A filter frame of 1170 x 570 x 69 mm has moulded corner pieces, 14 mm square in plan, and this rail closes each short side between them. From the rail's outer face, the frame is 14 mm deep; each corner's glued tongue, 11.3 x 66.3 mm and 18 mm long, enters the rail's end, the long sides carry ledges that reach 7 mm inward at top and bottom, and a 0.6 mm mesh on each face and a 4 mm layer of sealing resin must be held along the inside. Two clamps pull up on the underside with 86 N each, 180 mm from the middle, both faces carry 12 mm gaskets, the air leaving must stay free of particles, and 4,000 are needed a year.

One constant section can do every job here, so the rail is extruded in 6063-T6, sawn to 542 mm and anodised, which leaves a hard surface that doesn't shed.

A closed hollow, 11.6 x 66.6 mm inside, takes the corner tongues with 0.15 mm all round for glue. The walls are 1.2 mm. The hollow keeps both gasket faces flat and unbroken, and its 69 mm height makes it very stiff against the clamps' pull.

Lips 7 mm long at top and bottom hold the meshes. With the hollow's inner wall they form a trough for the resin, which seals the filter paper to the frame.

At both ends the lips would run into the ledges of the long sides. They are milled away over 7.3 mm, which clears the 7 mm ledges by 0.3 mm and leaves the hollow whole, so the rail still butts squarely on the corner pieces.

The model, in FreeCAD:

```python
"""End rail."""

import FreeCAD as App
import Part
from FreeCAD import Vector

FILTER_W, FILTER_H, RAIL_W = 570, 69, 14
RAIL_WALL = 1.2  # a wall of 1.0 doesn't come through the die
RAIL_LIP, LIP_NOTCH = 7, 7.3
CLEAR_W = FILTER_W - 2 * RAIL_W


def make_side_rail(length):
    """Outside face at y = 0. Lips hold the meshes; the hollow takes the corners' tongues."""
    inner_h = FILTER_H - 2 * RAIL_WALL
    rail = Part.makeBox(length, RAIL_W + RAIL_LIP, FILTER_H,
                        Vector(-length / 2, 0, -FILTER_H / 2))
    channel = Part.makeBox(length, RAIL_LIP, inner_h,
                           Vector(-length / 2, RAIL_W, -inner_h / 2))
    hollow = Part.makeBox(length, RAIL_W - 2 * RAIL_WALL, inner_h,
                          Vector(-length / 2, RAIL_WALL, -inner_h / 2))
    return rail.cut(channel).cut(hollow)


rail = make_side_rail(CLEAR_W)
for x in (-CLEAR_W / 2, CLEAR_W / 2):
    notch = Part.makeBox(2 * LIP_NOTCH, 2 * RAIL_LIP, FILTER_H,
                         Vector(x - LIP_NOTCH, RAIL_W, -FILTER_H / 2))
    rail = rail.cut(notch)

result = rail.removeSplitter()
Part.show(result)
```
